A work lamp sits in the right front corner of a sprayer's bumper. Design the plate that fills this corner and holds the lamp.

All sizes are from the lamp's centre, on the bumper's front face.
- The bumper's sheet ends 97 toward the machine's middle. Its lower edge is 67 down.
- A corner post's side is 64.6 outward, and a rail's underside is 49.5 up. All three are steel and can be welded to.
- The lamp is 106 wide and 76 high, weighs 0.41 kg, and shines forward from 3 behind the face. It goes in from behind.
- The lamp's foot ends 63.6 down, with an M8 thread from below, 35 behind the face.
- The front must be flush with the bumper. This corner meets stakes and branches first.
- Rain and spray drift; 100 a year.

Front and lamp shelf come from one sheet with one bend, so there is no separate bracket to line up. It is S235, laser-cut, and welded to bumper, post and rail. It is then painted together with them, against rain and spray drift.

The front is 161.6 wide and 116.5 high, and closes the corner exactly. Its window is 116 × 86, which leaves 5 mm round the lamp. Only 6.6 mm of sheet remains above the window and on its outer side, but both strips lie along welds to the rail and the post.

At the lower edge the sheet folds back into a shelf 55 deep. With 3.4 mm of thickness its top is 63.6 below the lamp's centre, where the foot stands. A 9 mm hole, 35 behind the face, takes the M8 bolt from below, where a spanner reaches it.

The lamp's weight would need far less than 3.4 mm. I chose that gauge for the knocks, by judgement.

The part in build123d (millimetres):

```python
"""Right lamp plate."""

from itertools import pairwise
from build123d import *

THIN_T = 1.21
HOOD_T = 1.52
HULL_T = 1.9
SHELF_T = 3.04
BEAM_T = 3.42
BEND_R = {THIN_T: 1.5, HOOD_T: 2, HULL_T: 2.5, SHELF_T: 4, BEAM_T: 4}
HALF_W, HALF_L, RAIL_TOP = 650, 990, 580
TUBE = 25.4
CAP_H = 19.05
WING_Z = RAIL_TOP - CAP_H
RAIL_Z = WING_Z - TUBE
INNER_W = HALF_W - TUBE
BUMPER_X, BUMPER_Z = 463, 419
LAMP_X, LAMP_Z, LAMP_WINDOW, LAMP_BOLT_Y = 560, 486, (116, 86), -955
CLEARANCE = {3: 3.4, 4: 4.5, 5: 5.5, 6: 6.6, 8: 9, 10: 11, 12: 13, 20: 21}
X = Vector(1, 0, 0)
Z = Vector(0, 0, 1)


def drill(d, spots, plane=Plane.XY, depth=30):
    """Holes at spots of the plane, reaching depth to both sides of it."""
    with BuildSketch(plane) as holes:
        with Locations(*spots):
            Circle(d / 2)
    extrude(holes.sketch, amount=depth, both=True, mode=Mode.SUBTRACT)


def bent(points, t, r=None):
    """The section of a bent sheet: t thick, to the left of the line through points."""
    r, line = r or BEND_R[t], [Vector(p) for p in points]
    left = [Z.cross(b - a).normalized() for a, b in pairwise(line)]
    back = [p + (m + n) * t / (1 + m.dot(n)) for p, m, n in zip(line, [left[0], *left], [*left, left[-1]])]
    with BuildSketch() as section:
        Polygon(*line, *back[::-1], align=None)
        for p, q, m, n in zip(line[1:], back[1:], left, left[1:]):
            outer, inner = (p, q) if m.cross(n).Z > 0 else (q, p)
            fillet(section.vertices().sort_by_distance(outer)[0], r + t)
            fillet(section.vertices().sort_by_distance(inner)[0], r)
    return section.sketch


def make_left_lamp_plate():
    """Carries on the bumper, and folds back into the lamp's shelf."""
    with BuildPart() as plate:
        extrude(Plane.YZ.offset(BUMPER_X - LAMP_X) * bent([(0, RAIL_Z - LAMP_Z), (0, BUMPER_Z - LAMP_Z), (55, BUMPER_Z - LAMP_Z)], BEAM_T), amount=INNER_W - BUMPER_X, dir=X)
        with BuildSketch(Plane.XZ):
            RectangleRounded(*LAMP_WINDOW, 4)
        extrude(amount=-BEAM_T, mode=Mode.SUBTRACT)
        drill(CLEARANCE[8], [(0, LAMP_BOLT_Y + HALF_L)], depth=100)
    return plate.part


with BuildPart() as plate:
    add(mirror(make_left_lamp_plate(), Plane.YZ, mode=Mode.PRIVATE))

result = plate.part
```
